Users of our A4 plotter must be able to lay a sheet square and read off positions in millimetres. Design the surface that the paper lies on.

It is stuck to a flat steel bed. Take the scale's zero as datum, x to the right and y to the rear. The bed ends at x = 307 and at y = -4, but bends down over its last 3 mm, so its flat ends at x = 304 and at y = -1; a paper clip begins at x = -2, and markings in the bed begin at y = 217.5. An A4 sheet lies with its corner on zero, 297 along x and 210 along y, and must be carried all over.

Magnets hold the paper through this piece, so every tenth of thickness costs grip. A pen crosses it with up to 2 N through a single sheet, and must not feel the markings. Dry rooms, 10 to 35 °C. Quantity: 2,000 a year.

Printed lines would wear under sliding paper, and open grooves would catch the pen. So the scale is engraved 0.25 deep and 0.3 wide, ready to be filled flush with white resin.

The sheet is self-adhesive PET, 1 mm thick: 0.75 remains under the lines, and the magnets still pull through it. A laser engraves the scale and cuts the outline in one set-up, so the lines stay true to the edges and no printing screen or die is needed.

The outline is 302 x 212, 1 mm beyond zero at the left and front, which carries the whole A4 sheet. The ruled field is 300 x 205 with 10 mm squares. Millimetre ticks along all four edges are 3 long, and 4 at the fives. None stands within 5 mm of a corner, where the ticks of two edges would run into each other: 1 to 4 both ways, 296 to 299 along x and 201 to 204 along y are unmarked and must be judged by eye. The last 5 mm of the sheet's depth lies on a plain margin: it is supported but not ruled. In both places the need to read off millimetres is missed. The field must be ruled to 210, for which the outline has room, and the four missing ticks added on both edges at each corner: 0.5, 1.5, 2.5 and 3 long, counted from the corner, so that those of two edges stay clear of each other.

The model, in FreeCAD:

```python
"""Ruled mat. Its top lies on z = 0, and the scale's zero at the origin."""

import FreeCAD as App
import Part
from FreeCAD import Vector

SCALE_W = 300
SCALE_H = 205
MAT_H, MAT_RIM = 210, 1  # a plain margin carries the last 5 mm of an A4 sheet
MAT_T = 1  # the scale is engraved in a self-adhesive sheet and filled flush, so that the paper lies on a smooth face
SQUARE, TICK_L, HALF_TICK_L, LINE_W, LINE_DEPTH = 10, 3, 4, 0.3, 0.25


def tick(n):
    """The length of the tick at n millimetres."""
    return TICK_L if n % 5 else HALF_TICK_L


def tick_places(size):
    return [n for n in range(SQUARE // 2, size - SQUARE // 2 + 1) if n % SQUARE]


def closed_polygon(points):
    return Part.makePolygon([Vector(x, y, 0) for x, y in points + points[:1]])


def scale_cell(x0, y0):
    """What stands between the lines of one square: the ticks reach into those along the scale's edge."""
    x1, y1, w = x0 + SQUARE, min(y0 + SQUARE, SCALE_H), LINE_W / 2
    comb = lambda on_edge, low, high, size: [(n + side, out) for n in tick_places(size) if on_edge and low < n < high for side, out in ((-w, w), (-w, tick(n) + w), (w, tick(n) + w), (w, w))]
    front, rear = [comb(on_edge, x0, x1, SCALE_W) for on_edge in (y0 == 0, y1 == SCALE_H)]
    left, right = [comb(on_edge, y0, y1, SCALE_H) for on_edge in (x0 == 0, x1 == SCALE_W)]
    return closed_polygon([(x0 + w, y0 + w), *[(n, out) for n, out in front], (x1 - w, y0 + w), *[(x1 - out, n) for n, out in right],
                           (x1 - w, y1 - w), *[(n, y1 - out) for n, out in reversed(rear)], (x0 + w, y1 - w), *[(out, n) for n, out in reversed(left)]])


def scale_lines():
    """The frame, the centimetre lines and the millimetre ticks, as one face."""
    w = LINE_W / 2
    frame = closed_polygon([(-w, -w), (SCALE_W + w, -w), (SCALE_W + w, SCALE_H + w), (-w, SCALE_H + w)])
    cells = [scale_cell(x, y) for x in range(0, SCALE_W, SQUARE) for y in range(0, SCALE_H, SQUARE)]
    return Part.makeFace([frame] + cells, "Part::FaceMakerBullseye")


def make_scale_fill():
    return scale_lines().extrude(Vector(0, 0, -LINE_DEPTH))


mat = Part.makeBox(SCALE_W + 2 * MAT_RIM, MAT_H + 2 * MAT_RIM, MAT_T, Vector(-MAT_RIM, -MAT_RIM, -MAT_T))

result = mat.cut(make_scale_fill())
Part.show(result)
```
